When a breaker's terminal is tightened, its steel cage moves 7.9 mm forward and leaves the cable mouth open behind it. This part rides on the cage and keeps fingers out.

Positions are from the cage's cable-pressing face and its mouth-side edge.

- With the cage fully forward, the mouth lies 0.2 to 7.6 mm behind the face and is 8.2 mm wide.
- With the cage back, the case's rear wall is 7.5 mm behind the face.
- The case's end wall stands 2 mm outside the edge.
- With the cage forward, ledges lie 0.87 mm behind the face. They start 0.2 mm outside the edge and more than 2.7 mm from the middle.
- The cage's sides lie 4.5 to 6.5 mm from the middle. They are cut back 1.2 mm from the edge, up to 4.4 mm in front of the face, and 2.4 mm between 2.4 and 4.4 mm.
- Beside them, guide ribs of the case stand 6.65 mm from the middle, 1.5 to 2.5 mm inside the edge.
- The cage is live; any plastic must be self-extinguishing.
- It goes on by hand or machine without tools, 1,000,000 a year.

A shutter that moves with the cage covers the mouth at every cable size, which a fixed wall can't do. It is moulded in flame-retardant, glass-filled polyamide, because it touches live steel.

The panel is 13 mm wide, so it overlaps the 8.2 mm mouth by 2.4 mm on each side. It reaches 7.2 mm behind the clamping face, 0.3 mm short of the rear wall when the cage is back. Fully forward, it leaves 0.4 mm of the mouth open, too little for a finger. Its shoulders stop 1.1 mm behind the face, to pass under the ledges. Between them a tongue 5 mm wide rises to 0.1 mm behind the face and covers the middle.

Two claws hook into the cage's sides with 0.05 mm of play in front, behind and at their tips, so the panel follows the cage both ways. Sideways the case's ribs hold them with 0.15 mm of play, less than the 0.2 mm between the tongue and the ledges. They slide in from the mouth's end. The panel is 1.7 mm thick in a 2 mm space, so it can back out by only 0.3 mm, while the hooks overlap the steel by 1.15 mm. The end wall thus replaces any snap.

The claws narrow away from the panel, so the mould opens in one straight pull.

The part in FreeCAD (millimetres):

```python
"""Guard. An insulating shutter that rides on the cage and shuts the mouth behind the conductor; the end wall keeps its claws in the cage's sides.

X runs from the cage's middle toward the mouth, so the cage's mouth-side edge is at X = 4. Y runs forward from its cable-pressing face, and Z across from its middle.
"""

import FreeCAD as App
import Part
from FreeCAD import Vector

PLAY = 0.1
COMB_HALF = 2.7
CAGE_T = 2
CAGE_L = 8
CAGE_HALF = 5.5
RELIEF_X = 2.8
CLAW_X = 1.6
CLAW_FROM = 2.4
CLAW_TO = 4.4
GUARD_T, GUARD_L, GUARD_HALF, GUARD_STEP = 1.7, 7.2, CAGE_HALF + CAGE_T / 2, 1.1


def box(x0, y0, z0, x1, y1, z1):
    return Part.makeBox(x1 - x0, y1 - y0, z1 - z0, Vector(x0, y0, z0))


edge, tongue = CAGE_L / 2, COMB_HALF - 0.2
solids = [
    box(edge, -GUARD_L, -GUARD_HALF, edge + GUARD_T, -GUARD_STEP, GUARD_HALF),
    box(edge, -GUARD_L, -tongue, edge + GUARD_T, -PLAY, tongue),
]
for z in (GUARD_HALF - CAGE_T, -GUARD_HALF):
    solids += [
        box(RELIEF_X + PLAY / 2, -GUARD_L, z, edge, CLAW_TO - PLAY / 2, z + CAGE_T),
        box(CLAW_X + PLAY / 2, CLAW_FROM + PLAY / 2, z, edge, CLAW_TO - PLAY / 2, z + CAGE_T),
    ]

result = solids[0].multiFuse(solids[1:]).removeSplitter()
Part.show(result)
```
